A small mobile robot has a floor plate and an upper deck, and needs posts to hold them apart.

- Four posts per robot, 120 a year.
- The plates are 2 mm thick and their facing surfaces are 108 mm apart.
- Post axes lie at ±106 mm across and ±45 mm fore and aft of the robot's centre. Both plates have a 4.5 mm hole on each axis.
- M4 x 8 screws come in through the plates from below and above.
- Each post carries up to 10 N downward. It also takes up to 50 N sideways at the deck, when the robot leans on its central column.
- A tyre's inner face runs 18.6 mm outboard of each post's axis.
- Dry indoor use. The deck must come off for repair and go back in the same place.

The post has to set 108 mm squarely and accept a screw at each end. I turn it from 10 mm 6061-T6 bar, faced to length at both ends, so the plates seat flat.

With both ends clamped, 50 N sideways bends each end by 50 x 54 = 2,700 Nmm. A 10 mm round with an M4 hole has a section modulus of about 96 mm³, which gives 28 MPa, little for this alloy. The 5 mm radius leaves 13.6 mm to the tyre.

Each end is tapped M4 for 10 mm. The screw reaches 6 mm in after its 2 mm plate, so it can't bottom. The tap drill runs on to 11.4 mm to give the tap room. Both ends are alike, so the post can't be fitted upside down. A 0.5 mm chamfer takes off the sharp edge.

CAD program (CadQuery, mm):

```python
"""Pillar."""

import cadquery as cq

PLATE = 2
PITCH, TAP_DEPTH = {2: 0.4, 2.5: 0.45, 3: 0.5, 4: 0.7, 5: 0.8, 10: 1.5}, {2: 4, 3: 8, 4: 10, 5: 12}
CHASSIS_Z = 16
DECK_Z = 126
PILLAR_D = 10


def blind_thread(body, d, end):
    """A tapped hole from that plane inward, with its tap drill running on below."""
    return (
        body.faces(end)
        .workplane(origin=(0, 0, 0))
        .cboreHole(d - PITCH[d], d, TAP_DEPTH[d], depth=TAP_DEPTH[d] + 2 * PITCH[d])
    )


CHASSIS_TOP = CHASSIS_Z + PLATE

pillar = (
    cq.Workplane("XY")
    .circle(PILLAR_D / 2)
    .extrude(DECK_Z - CHASSIS_TOP)
    .faces("<Z or >Z")
    .edges()
    .chamfer(0.5)
)
for end in ("<Z", ">Z"):
    pillar = blind_thread(pillar, 4, end)

result = pillar
```
